A swinging latch arm on each side of a cargo trike drops over a pin to keep the parcel cabinet from rolling backward, and this part holds that pin. It stands on a flat aluminium sill, where an M6 bolt 315 mm from the trike's middle already goes down into the frame and may pass through it; the pin is a shoulder screw with an M8 thread 13 mm long, its axis points outward 47.5 mm above the sill, and its 10 mm shoulder starts 359.4 mm from the middle. The arm pulls rearward with up to 250 N at mid-shoulder, and there is room for 50 mm along the sill. It works outdoors, and 100 are needed a year.

The bolt is upright and the pin is level, so the lug is a piece of angle with a hole for each. Equal angle of 63.5 mm reaches both: the bolt lies 44.4 mm in from the outer face and the pin 47.5 mm up, each with at least 15 mm of metal beyond its centre. The 4.76 mm wall leaves enough of the M8 thread for a full nut.

The pull acts 49 mm outside the bolt and would turn the lug about it with 250 N × 49 mm = 12 N m. A 3 mm hole, 30 mm from the bolt, takes a spring pin into the sill. That pin then carries about 410 N in shear, which is little for it.

At 38 mm long, the foot resists tilting backward. 6061-T6 angle needs only a saw and a drill, and no coating.

CAD program (OpenSCAD, mm):

```openscad
// Arm lug. It carries the latch's pin; a spring pin keeps it from turning on its bolt.
//
// Drawn from the middle of its lower outer edge: x points in toward the trike's middle, y up from the sill, and z along the sill.

$fn = 96;
eps = 0.01;

X = [0, 90, 0];
Y = [-90, 0, 0];
PLATE_316 = 4.76;
PLATE_516 = 7.94;
CLEAR_6 = 6.6;
OUTRIGGER_TOP = 125;
TRIM_WALL = 1.5;
BAR = 25.4;
SILL_TOP = OUTRIGGER_TOP + PLATE_316;
CAB_LOW = SILL_TOP + PLATE_516;
SK_LOW = CAB_LOW + TRIM_WALL;
FLOOR_BAR_Z = SK_LOW + BAR;
SILL_BOLT_X = 315;
ROLLER_Z = FLOOR_BAR_Z + BAR / 2;
SIDE_ARM_X = 362;
CATCH_L = 10;
CATCH_HOLE = 8.4;
LUG = 63.5;
LUG_T = 4.76;
LUG_L = 38;
LUG_PIN = 3;
LUG_PIN_X = 345;
LUG_X = SIDE_ARM_X + (PLATE_316 - CATCH_L) / 2;

// A round hole, to be cut from a piece.
module drill(point, along, d, depth) {
    translate(point)
        rotate(along)
            translate([0, 0, -eps])
                cylinder(d = d, h = depth + 2 * eps);
}

module angle_section(leg, wall) {
    square([leg, wall]);
    square([wall, leg]);
}

difference() {
    linear_extrude(height = LUG_L, center = true)
        angle_section(LUG, LUG_T);
    drill([LUG_X - SILL_BOLT_X, 0, 0], Y, CLEAR_6, LUG_T);
    drill([LUG_X - LUG_PIN_X, 0, 0], Y, LUG_PIN, LUG_T);
    drill([0, ROLLER_Z - SILL_TOP, 0], X, CATCH_HOLE, LUG_T);
}
```
